Small linear actuators bend the fingers of a hand trainer. Each pushes against the tip of a rail through its rear eye, and this part holds that eye. Measure from the fixing screw's axis on top of the rail's seat.

- Seat: flat, 16 mm wide, reaching 3.7 mm outward and 10 mm inward, toward the hand. An M2.5 screw comes up through it and stands up to 4.5 mm proud.
- Eye centre: 6.3 mm inward, 12.5 mm up. The eye is 5.6 mm wide, 3.6 mm in radius and has a 4.1 mm hole. It must turn on a ground 4 mm shoulder, 12 mm long, with an M3 thread beyond it.
- The actuator slopes down toward the hand at 16 to 20°. Its 15 mm wide housing begins 4.5 mm from the eye's centre.
- Load: up to 100 N along the actuator, either way.

The yearly need is 1,500, for indoor use.

An actuator that pushes outward tries to tip this part over its outer edge, so the foot and its screw settle the layout. The seat ends 3.7 mm beyond the screw, so the moment of about 1,520 N mm gives 1,520 / 3.7 = 410 N in the M2.5 screw, or 121 MPa. One screw is enough, in a thread 5.2 mm deep.

The body is a hook, as wide as the seat and tilted 17° to face the actuator. A 6 mm pocket leaves 5 mm cheeks on both sides of the eye. Its floor lies 4.1 mm beyond the eye's centre, so the 3.6 mm eye can swing, and the front stops at 3.9 mm, short of the housing.

The cross hole is 4.1 mm for 12.2 mm, then M3 size. The 12 mm shoulder thus passes one cheek and the eye and enters the far cheek by 1 mm, so the eye never bears on a thread.

It is milled from 6061: the pocket, then the outline from each side.

The part in CadQuery (millimetres):

```python
"""Actuator cap."""

import math
import cadquery as cq

EYE_HOLE = 4.1
CLEVIS = 6
SHOULDER_THREAD = 3
CAP_SHOULDER = 12
REAR_EYE = (78, 56)
RAIL_W = 16
CAP_Z = 43.5
CAP_Y = (78.5, 89)
CAP_SCREW_Y = 84.3
CAP_PITCH = 17

CAP_FRAME = cq.Location((0, *REAR_EYE), (1, 0, 0), CAP_PITCH)
CAP_POCKET, CAP_THREAD = (11.2, 4.1), 5.2  # the pocket's height, and its floor beyond the eye


def make_cap():
    """The hook that carries an actuator's rear eye; origin in the eye, y along the actuator."""
    seat = CAP_FRAME.inverse

    def foot(y, z):
        return (seat * cq.Location((0, y, z))).toTuple()[0][1:]

    corners = [(5.6, 7.5, 2.5), (-3.9, 7.5, 1), (-3.9, -4, 1.5), (1.6, -4, 2.2), (0.4, -10.2, 2.2)]
    cap = (
        cq.Workplane("YZ")
        .polyline([
            foot(CAP_Y[0], CAP_Z),
            foot(CAP_Y[1], CAP_Z),
            *[(y, z) for y, z, r in corners],
            foot(CAP_Y[0], CAP_Z + 1.3),
        ])
        .close()
        .extrude(RAIL_W / 2, both=True)
    )
    for y, z, r in corners:
        cap = cap.edges(cq.selectors.NearestToPointSelector((0, y, z))).fillet(r)

    pocket = (
        cq.Workplane("XZ", origin=(0, CAP_POCKET[1], 0))
        .rect(CLEVIS, CAP_POCKET[0])
        .extrude(12)
        .edges("|Y")
        .fillet(2.1)
    )
    eye = reamed(EYE_HOLE, CAP_SHOULDER + 0.2).val().moved(cq.Location((RAIL_W / 2, 0, 0), (0, 1, 0), -90))
    thread = cq.Workplane("YZ").circle(SHOULDER_THREAD / 2).extrude(RAIL_W / 2, both=True)
    screw = tapped(2.5, CAP_THREAD).val().moved(seat * cq.Location((0, CAP_SCREW_Y, CAP_Z)))
    return cap.cut(pocket).cut(cq.Workplane(obj=eye)).cut(thread).cut(cq.Workplane(obj=screw))


PITCH = {2: 0.4, 2.5: 0.45, 3: 0.5, 4: 0.7}


def tapped(d, depth):
    """A blind tapped hole along +z, with the drill's run-out and point."""
    core, floor = (d - PITCH[d]) / 2, depth + 1.6 * PITCH[d]
    return (
        cq.Workplane("XZ")
        .polyline([
            (0, 0),
            (d / 2, 0),
            (d / 2, depth),
            (core, depth),
            (core, floor),
            (0, floor + core * math.tan(math.radians(20))),
        ])
        .close()
        .revolve(360, (0, 0, 0), (0, 1, 0))
    )


def reamed(d, depth):
    """A blind hole along +z, with the drill's point."""
    return (
        cq.Workplane("XZ")
        .polyline([(0, 0), (d / 2, 0), (d / 2, depth), (0, depth + d / 2 * math.tan(math.radians(20)))])
        .close()
        .revolve(360, (0, 0, 0), (0, 1, 0))
    )


result = make_cap()
```
